In a stacker's lift, each hydraulic rod pushes up a chain sheave. Two of these parts, one on each side of the sheave, pass its load to the rod. The datum is the sheave's axis.

- The sheave turns on a fixed 25 mm pin. Sheave and bearing need 32 mm between the two parts.
- The rod ends in a steel block 32 mm wide, 45 mm fore and aft, from 87 to 122 mm below the datum.
- A cross beam, 60 mm wide fore and aft, joins both sheaves' supports. Its underside is 52 mm above the datum.
- Each sheave pushes down with 18 kN, so each part takes 9.
- The carriage's side plates pass 43 mm from the sheave's middle.
- Both pin holes of a pair must line up after joining.
- 1,200 a year.

The load goes from the pin straight down into the rod's block, so this is a strut. I make it a flat plate, laser-cut from 10 mm S355. Below the pin it is 56 mm wide, and 9 kN over 560 mm² is only 16 MPa. The pin's pressure on its hole is 9,000 / (25 × 10) = 36 MPa.

The width comes from the welds. At the block, 56 mm leaves 5.5 mm past each edge for a fillet. Toward the top the plate narrows to 48 mm, so the 60 mm beam overhangs it by 6 on each side for the same reason.

Welding moves things, so the 25 mm holes are reamed in line through both plates once the crosshead is welded. A plate cut at the finished 25 mm would leave the reamer nothing to true up. So the laser cuts them at 23 mm, as the model has them; that leaves 1 mm all round, to be bored in line and then reamed. The outer face ends 26 mm from the sheave's middle, 17 short of the carriage.

The model, in CadQuery:

```python
"""Crosshead cheek."""

import cadquery as cq

FORK_LOW = 90
FORK_NOW = 920
RAISED = FORK_NOW - FORK_LOW  # also the free lift: from here on the crosshead takes the inner mast along
RAM_OUT = RAISED / 2
MAST_TOP = 1735
CAP_T = 12
PILOT_FLANGE = (32, 4)
CAP_Z = MAST_TOP - CAP_T
ROD_TOP = 1090
SHEAVE_Z = 1212
PIN_D = 25
PIN_CUT = PIN_D - 2  # as laser-cut; bored in line and reamed to PIN_D once the crosshead is welded
CHEEK_T = 10
BEAM = (60, 40, 4)

BEAM_Z = CAP_Z - RAM_OUT - PILOT_FLANGE[1] - BEAM[1]

low, top = ROD_TOP - SHEAVE_Z, BEAM_Z - SHEAVE_Z

result = (
    cq.Workplane("XY")
    .polyline([(-24, top), (-28, 0), (-28, low), (28, low), (28, 0), (24, top)])
    .close()
    .moveTo(0, 0)
    .circle(PIN_CUT / 2)
    .extrude(CHEEK_T)
)
```
